This is the last link of a robot arm: a housing that holds the tool's joint and hangs on the joint before it. Datum: the output face, on the tool axis.

A joint cartridge slides in from that face. It is 62 mm across down to 46 mm, where it needs a shoulder, and 54 mm behind, but for its circuit board of 56 mm. M4 radial threads lie 41 mm deep, every 60 degrees from 30, counted from the side of the other joint. Its plugs end at 114 mm. Behind them goes a 72 mm cap with a 65 x 14 mm spigot and three M3 radial threads, 5.5 mm in and 120 degrees apart.

The other joint's axis crosses the tool axis at right angles, 53 mm behind the face. Its flange starts 58 mm from the tool axis: 52 mm across, 12 mm long, six M4 radial threads 7.6 mm in, every 60 degrees from 30, and one 3 mm dowel that stands 3 mm out of its end, 23 mm off its axis at 120 degrees. Both count clockwise from the output face's side, seen from that joint. Cables enter through the flange.

Loads: 700 N along the tool axis, 37 N m about either. Rain: a 62 x 6 mm shaft seal is pressed into the output mouth, and the flange and the cap carry O-rings. 20 a year.

Two hollow barrels that meet at right angles, with a cable way between them, suit a sand casting round one core. At 20 a year the pattern pays, while milling the inside from solid would be awkward. A356 casts well and is tight against rain.

The main barrel is 72 mm across, like its cap, and 124 mm long, so the plugs end inside the cap with 11 mm left for their cores to bend. The side neck is 64 mm. The barrel's wall is 4 mm as cast, the neck's 12 mm behind its socket. The push bends the neck by 700 x 0.058 = 41 N m, about 3 MPa at its socket, so casting sets the wall.

Only the three ends, the seats and the holes are machined. The seats are 62 mm with a shoulder for the cartridge, 52 mm for the flange and 65 mm for the cap. Bores and shoulder locate the joints, so the rough skin doesn't matter.

All radial screws are countersunk. The M4 holes lead inside, so their screws are set in a compound that seals thread and head. The neck covers one side of the barrel, so four screws at 90, 150, 210 and 270 degrees hold the cartridge. The neck has all six, and a hole for the dowel.

The model, in CadQuery:

```python
"""Wrist."""

import math
import cadquery as cq

lead = 0.5  # chamfer on bores, spigots and shaft ends
slip = 0.1  # play of the dowel in its hole
clear = {3: 3.4, 4: 4.5}

# The joint cartridge. z runs toward the output, and is 0 at the end of the housing
gear_d, gear_l, gear_m = 62, 22, 3  # strain wave unit, and the housing's seat
spigot_d, spigot_l = 52, 12  # the next link's socket
cup_d = 40
rim_m, rim_z = 4, 7.6  # radial screws
shield_t = 3
flange_t = 11
shoulder_d = 58
lip_w = 6
seam = 1

gear_front = -lip_w - 1 - gear_m
gear_back = gear_front - gear_l
case_front = gear_back - shield_t
seat = case_front - flange_t
case_screw_z = case_front - flange_t / 2 - 0.5

rim_angles, side_angles, three_angles, head_sink = range(30, 360, 60), (90, 150, 210, 270), (60, 180, 300), 0.4
dowel_d, dowel_l, dowel_angle = 3, 8, 120
cap_skirt = 14
cap_step = 7
cap_screw_z = 5.5
cast_wall, cast_fillet, core_round, land = 4, 3, 2.5, 8
wrist_d, wrist_l, wrist_seam, wrist_neck, wrist_offset, wrist_drop = 72, 124, 42, 64, 100, 53


def sin(degrees):
    return math.sin(math.radians(degrees))


def cos(degrees):
    return math.cos(math.radians(degrees))


def around(d, z, angles):
    return [
        cq.Location(cq.Plane((d / 2 * cos(a), d / 2 * sin(a), z), (0, 0, 1), (cos(a), sin(a), 0)))
        for a in angles
    ]


def turned(*profile, at=cq.Location()):
    """Revolves corners (diameter, z) about z."""
    shape = (
        cq.Workplane("XZ")
        .polyline([(d / 2, z) for d, z in profile])
        .close()
        .revolve(360, (0, 0), (0, 1))
    )
    return cq.Workplane(obj=shape.val().moved(at))


def countersunk(part, spots, m, depth, above=1.6):
    head, rise = 2.24 * m, min(above - 0.1, 1.5)
    for s in spots:
        part = part.cut(turned(
            (0, above), (head + 2 * rise, above), (head + 2 * rise, rise),
            (clear[m], (clear[m] - head) / 2), (clear[m], -depth), (0, -depth),
            at=s * cq.Location((0, 0, 0), (0, 0, 1), 45),
        ))
    return part


neck_l = wrist_offset - wrist_seam
socket_plane = cq.Plane(origin=(neck_l, 0, -wrist_drop), xDir=(0, 0, 1), normal=(-1, 0, 0))
wrist_socket = cq.Location(socket_plane)
barrel_end = cq.Location(cq.Plane(origin=(0, 0, -wrist_l), xDir=(1, 0, 0), normal=(0, 0, -1)))

# Skin
neck = cq.Workplane(socket_plane).workplane(offset=seam).circle(wrist_neck / 2).extrude(neck_l - seam)
wrist = (
    cq.Workplane("XY", origin=(0, 0, -wrist_l))
    .circle(wrist_d / 2)
    .extrude(wrist_l)
    .union(neck)
    .edges("not(%LINE or %CIRCLE)")
    .fillet(cast_fillet)
)

# Room
room_back = cap_skirt + 2 - wrist_l
passage = (
    cq.Workplane(socket_plane)
    .workplane(offset=spigot_l + land)
    .circle(cup_d / 2)
    .extrude(neck_l - 14 - spigot_l - land)
)
room = (
    cq.Workplane("XY", origin=(0, 0, room_back))
    .circle(wrist_d / 2 - cast_wall)
    .extrude(seat - land - room_back)
    .edges(">Z")
    .fillet(core_round)
    .union(passage)
)
wrist = wrist.cut(room)

# The bore that takes a cartridge, with its shoulder and screws
wrist = wrist.cut(turned(
    (0, 1), (gear_d + 2 * lead + 2, 1), (gear_d, -lead), (gear_d, seat),
    (shoulder_d, seat), (shoulder_d, seat - land - 0.5), (0, seat - land - 0.5),
))
case_screws = around(wrist_d - 2 * head_sink, case_screw_z, side_angles)
wrist = countersunk(wrist, case_screws, rim_m, (wrist_d - gear_d) / 2 + 1)

# The bore that slips over an output flange
wrist = wrist.cut(turned(
    (0, seam - 1), (spigot_d + 2 * lead + 2, seam - 1), (spigot_d, seam + lead), (spigot_d, spigot_l),
    (cup_d, spigot_l), (cup_d, spigot_l + land + 0.5), (0, spigot_l + land + 0.5),
    at=wrist_socket,
))
rim_screws = [wrist_socket * s for s in around(wrist_neck - 2 * head_sink, rim_z, rim_angles)]
wrist = countersunk(wrist, rim_screws, rim_m, (wrist_neck - spigot_d) / 2 + 1, 8)

# The dowel that clocks a link on its output flange
dowel_r = (spigot_d + cup_d) / 4
dowel_spot = cq.Location(cq.Plane(
    origin=(dowel_r * cos(dowel_angle), dowel_r * sin(dowel_angle), spigot_l),
    xDir=(1, 0, 0),
    normal=(0, 0, -1),
))
hole_d = dowel_d + slip
wrist = wrist.cut(turned(
    (0, 1), (hole_d, 1), (hole_d, -dowel_l / 2), (0, -dowel_l / 2 - 0.3 * hole_d),
    at=wrist_socket * dowel_spot,
))

# Cap seat
bore = wrist_d - cap_step
wrist = wrist.cut(turned(
    (0, 1), (bore + 2 * lead + 2, 1), (bore, -lead), (bore, -cap_skirt - 2), (0, -cap_skirt - 2),
    at=barrel_end,
))
cap_screws = [barrel_end * s for s in around(wrist_d - 2 * head_sink, -cap_screw_z, three_angles)]
wrist = countersunk(wrist, cap_screws, 3, cap_step / 2 + 1)

result = wrist
```
